A robot thumb swings 75° about an upright axis, and this part is its axle. Taking the middle of the joint as datum, the thumb's hub is 6 mm high with a 4.0 mm bore; an M2 set screw enters it at mid height. Above and below, two fixed lugs hold bronze bushes with 4.0 mm bores, between 4.05 and 8.05 mm from the datum. An actuator pushes the hub sideways with up to 220 N, and the force on the thumb's tip adds a tilting moment of about 1.7 N m. The axle must go in by hand from above and come out again for repair, and it may stand up to 3 mm above the upper lug. The bushes are greased; the maker builds 1,000 hands a year.

Both bushes and the hub have 4.0 mm bores, so a ground diameter of 3.98 mm slides in by hand and still has little play. Hardened 420 stainless keeps its surface in the bronze.

The set screw needs a place to bite. A neck, 3.4 mm across and 2.2 mm wide, lies at mid height: the screw holds the shaft endwise there, and any burr that it raises stays below the ground surface, so the shaft can still be drawn out. The side push bends that neck with 110 N × 6.05 mm = 666 N mm, or about 170 MPa, which hardened steel carries easily; the tilting moment adds little at mid height.

A 6 mm head, 0.9 mm thick, stops the shaft from dropping through and stands 0.1 mm clear of the upper lug. It has a conical recess on top. The lower end is chamfered by 0.4 mm to find the bores on the way down.

CAD program (CadQuery, mm):

```python
"""Swing shaft. Slides in by hand; a set screw in the bracket's hub bears on its neck."""

import cadquery as cq

SHAFT_D = 3.98
SHAFT_NECK = (3.4, 2.2)
SHAFT_HEAD, SHAFT_RECESS = (6, 1), 2.8
LUG_T = 4
LUG_GAP = 8.1


def spin(profile):
    """Revolves corners (r, z) about Z."""
    return cq.Workplane("XZ").polyline(profile).close().revolve(360, (0, 0, 0), (0, 1, 0))


SHAFT_HALF = LUG_GAP / 2 + LUG_T
SHAFT_PROFILE = [(SHAFT_D / 2 - 0.4, -SHAFT_HALF), (SHAFT_D / 2, 0.4 - SHAFT_HALF), (SHAFT_D / 2, SHAFT_HALF + 0.1),
                 (SHAFT_HEAD[0] / 2, SHAFT_HALF + 0.1), (SHAFT_HEAD[0] / 2, SHAFT_HALF + SHAFT_HEAD[1])]

(d, wide), top = SHAFT_NECK, SHAFT_PROFILE[-1][1]
result = spin([(0, -SHAFT_HALF), *SHAFT_PROFILE[:2], (SHAFT_D / 2, -wide / 2), (d / 2, -wide / 2), (d / 2, wide / 2), (SHAFT_D / 2, wide / 2),
               *SHAFT_PROFILE[2:], (SHAFT_RECESS / 2, top), (0, top - SHAFT_RECESS / 2)])
```
